Behind the batteries of a mobile pallet wrapper stands the wall that carries the hood's hinges. Take the deck's top as height 0 and the hinge line as the fore-and-aft zero.

Two hinge leaves, with a thin shim under each, rest on a plane that is 406.5 high at the hinge line and falls 3° toward the front. Each has two M5 screws from above, 23 aft of the line and 18 to either side of the hinge's middle; the middles are 217 left and right of centre. Their undersides cannot be reached later. A gas spring on the left loads the hinges with 300 N, nearly upright, with up to 60 N fore and aft as the hood swings.

The batteries begin 18 ahead of the line. Side sheets stand at ±300.5. Battery cables must pass aft through the middle. A battery isolator with a 22 mm neck faces forward, 265 right and 307 high. We build 300 machines a year.

A wall 400 mm high that is held only at the deck needs depth to stay upright, and there is room for that only aft. I fold 3.04 mm S235 into a tray shape: 30 mm flanges down both sides brace it on the deck, and a 40 mm flange along the top lies at the hinges' 3° slope. The wall's front face stands 3 mm aft of the hinge line, clear of the batteries.

Sheet this thin gives M5 fewer than four turns, so the top flange has 6.4 mm holes for self-clinching nuts, which need no spanner underneath.

A window of 486 × 280 mm with 40 mm corners lets the cables through and leaves a frame. The isolator's 22.3 mm hole sits in the right upright of that frame, with about 11 mm of metal to the window. The bulkhead is laser-cut, folded and welded to the deck.

CAD program (build123d, mm):

```python
"""Bulkhead. It carries the hood's hinges, and its side flanges brace it on the deck.

+x is forward and +y is left. The origin is the whole machine's, on the floor under the rear axle: the deck's top is at z = 338 and the hinge line at x = 402.
"""

import math
from build123d import *

SKIN = 1.52
GAUGE12 = 2.66
GAUGE11 = 3.04
PLATE5 = 4.76
PLATE6 = 6.35
BEND_R = {SKIN: 2, GAUGE12: 3, GAUGE11: 3.5, PLATE5: 5.5, PLATE6: 8}  # inside radii
CLINCH_HOLE = 6.4  # for a self-clinching nut M5
SIDES = (1, -1)  # left, right
UP = (0, 0, 1)
FORE = (1, 0, 0)


def seat(x, y, z, out=UP):
    """A place on a face; its z axis points out of the face."""
    return Plane((x, y, z), x_dir=(0, 1, 0) if abs(out[0]) > 0.9 else (1, 0, 0), z_dir=out).location


def tan(angle):
    return math.tan(math.radians(angle))


HALF_W = 302
INNER_W = HALF_W - SKIN
DECK_Z = 338
HINGE_X = 402
TOP_Z = 746
TOP_FALL = 3
TOP = Location((HINGE_X, 0, TOP_Z), (0, TOP_FALL, 0))  # the plane of the hinge leaves' undersides; the shims below them are SKIN thick
BULKHEAD_X, BULKHEAD_Y, BULKHEAD_FLANGE, BULKHEAD_RELIEF = HINGE_X - 3, INNER_W - 4, 30, 12
HINGE_Y = 217
HINGE_LEAF = 5
HINGES = [TOP * Pos(0, s * HINGE_Y, 0) for s in SIDES]
LEAF_HOLES = {way: [Pos(way * 23, y, HINGE_LEAF) for y in (-18, 18)] for way in (1, -1)}
COWL_HINGE_SCREWS, HOOD_HINGE_SCREWS = ([h * p for h in HINGES for p in LEAF_HOLES[way]] for way in (-1, 1))
ISOLATOR = seat(BULKHEAD_X, -265, 645, FORE)  # on the wall's front face, with the neck forward


def level(z):
    return Plane.XY.offset(z)


def side(y):
    """A sketch in x and z; it extrudes toward -y."""
    return Plane.XZ.offset(-y)


def across(x):
    """A sketch in y and z; it extrudes toward +x."""
    return Plane.YZ.offset(x)


def top_z(x, below=0):
    return TOP_Z - (x - HINGE_X) * tan(TOP_FALL) - below / math.cos(math.radians(TOP_FALL))


def outline(*corners):
    """A face from its corners (x, y), or (x, y, radius) where they are rounded."""
    points, ends, edges = [Vector(c[:2]) for c in corners], [], []
    for k, corner in enumerate(corners):
        here = points[k]
        if len(corner) < 3:
            ends.append((here, None, here))
            continue
        back, on = (points[k - 1] - here).normalized(), (points[(k + 1) % len(points)] - here).normalized()
        half = math.radians(back.get_angle(on)) / 2
        leg = corner[2] / math.tan(half)
        ends.append((here + back * leg, here + (back + on).normalized() * (corner[2] / math.sin(half) - corner[2]), here + on * leg))
    for (start, middle, end), following in zip(ends, ends[1:] + ends[:1]):
        if middle is not None:
            edges.append(Edge.make_three_point_arc(start, middle, end))
        if (following[0] - end).length > 1e-6:
            edges.append(Edge.make_line(end, following[0]))
    face = Face(Wire(edges))
    return face if face.normal_at().Z > 0 else -face


def folded(t, *corners):
    """The section of a folded sheet. The corners lie on one face, with the metal on their left; a third number is an inside radius."""
    points = [Vector(c[:2]) for c in corners]
    lefts = [Vector(a.Y - b.Y, b.X - a.X).normalized() for a, b in zip(points, points[1:])]
    near, far = [corners[0]], [tuple(points[0] + lefts[0] * t)[:2]]
    for corner, here, a, b in zip(corners[1:], points[1:], lefts, lefts[1:]):
        r, turns_left = corner[2] if len(corner) > 2 else BEND_R[t], a.cross(b).Z > 0
        near.append((here.X, here.Y, r + t * turns_left))
        far.append((*tuple(here + (a + b) * (t / (1 + a.dot(b))))[:2], r + t * (not turns_left)))
    return outline(*near, corners[-1], tuple(points[-1] + lefts[-1] * t)[:2], *far[::-1])


def boss(places, d, z0, z1, mode=Mode.ADD):
    """A cylinder from z0 to z1 along the axis of each place."""
    with Locations(*[p * Pos(0, 0, (z0 + z1) / 2) for p in places]):
        Cylinder(d / 2, abs(z1 - z0), mode=mode)


def drill(places, d, depth=30):
    boss(places, d, -depth, 0.5, Mode.SUBTRACT)


top, back, half = top_z(BULKHEAD_X, SKIN), BULKHEAD_X - BULKHEAD_FLANGE, BULKHEAD_Y - BULKHEAD_RELIEF
with BuildPart() as wall:
    with BuildSketch(level(DECK_Z)):
        add(folded(GAUGE11, (back, -BULKHEAD_Y), (BULKHEAD_X, -BULKHEAD_Y), (BULKHEAD_X, BULKHEAD_Y), (back, BULKHEAD_Y)))
    extrude(amount=top - BULKHEAD_RELIEF - DECK_Z)
    with BuildSketch(side(half)):
        add(folded(GAUGE11, (BULKHEAD_X, top - BULKHEAD_RELIEF), (BULKHEAD_X, top), (BULKHEAD_X - 40, top_z(BULKHEAD_X - 40, SKIN))))
    extrude(amount=2 * half)
    with BuildSketch(across(BULKHEAD_X)):
        with Locations((0, 540)):
            RectangleRounded(486, 280, 40)
    extrude(amount=-GAUGE11, mode=Mode.SUBTRACT)
    drill(COWL_HINGE_SCREWS, CLINCH_HOLE, 15)
    drill([ISOLATOR], 22.3)

result = wall.part
```
